- One of a pair of links that keep a robot's foot parallel to its thigh as the knee bends.
- Each end holds a 3 mm steel pin, 35 mm long, which turns in the thigh above and the foot below. The pins are 110 mm apart.
- The pair sits on the pins' two ends, outside forks that are 26 mm wide over their faces. The flanges of the pins' bushes stand 0.1 mm out of these faces.
- Load while walking: about 60 N along each link, push as well as pull.
- The links must grip the pins, with no loose fasteners.
- The lower end may get wet.
- Eight a year.

Push decides the section, since a slim link buckles before it crushes. A bar 10 mm wide and 4 mm thick has 53 mm⁴ about its weak axis. With ABS at 2,000 MPa and pinned ends it buckles at π² × 2,000 × 53 / 110² = about 87 N, against 60 N. That margin is modest and should be tested.

The pins leave (35 − 26) / 2 = 4.5 mm at each side. A 4 mm strip pressed flush with the pin's end therefore keeps 0.5 mm from the fork and 0.4 mm from the bushes' flanges, and the pin's end serves as the gauge.

Both holes are reamed to 2.97 mm, so they grip the pins without screws. The 10 mm width leaves 3.5 mm of plastic beside each hole. The strip is printed flat and solid, which puts the layers along the load. Round ends and an eased outer edge finish it.

CAD program (CadQuery, mm):

```python
"""Pantograph strip."""

import cadquery as cq

SHANK = 110
PIN_PRESS = 2.97
LEAD_IN = 0.3
EDGE = 0.8
STRIP_W, STRIP_T = 10, 4
STRIP_BORES = [(0, z) for z in (0, -SHANK)]


def cheek(length, width, thickness):
    """A bar with round ends, centred on 0 and -length, whose edges are rounded on the outer face."""
    return (
        cq.Workplane("XZ")
        .center(0, -length / 2)
        .slot2D(length + width, width, 90)
        .extrude(thickness)
        .faces("<Y")
        .edges()
        .fillet(EDGE)
    )


bores = cq.Workplane("XZ").pushPoints(STRIP_BORES).circle(PIN_PRESS / 2).extrude(STRIP_T)

# fitted holes with a lead-in at both ends
strip = (
    cheek(SHANK, STRIP_W, STRIP_T)
    .cut(bores)
    .edges("%CIRCLE")
    .filter(lambda e: abs(e.radius() - PIN_PRESS / 2) < 1e-4)
    .chamfer(LEAD_IN)
)

result = strip
```
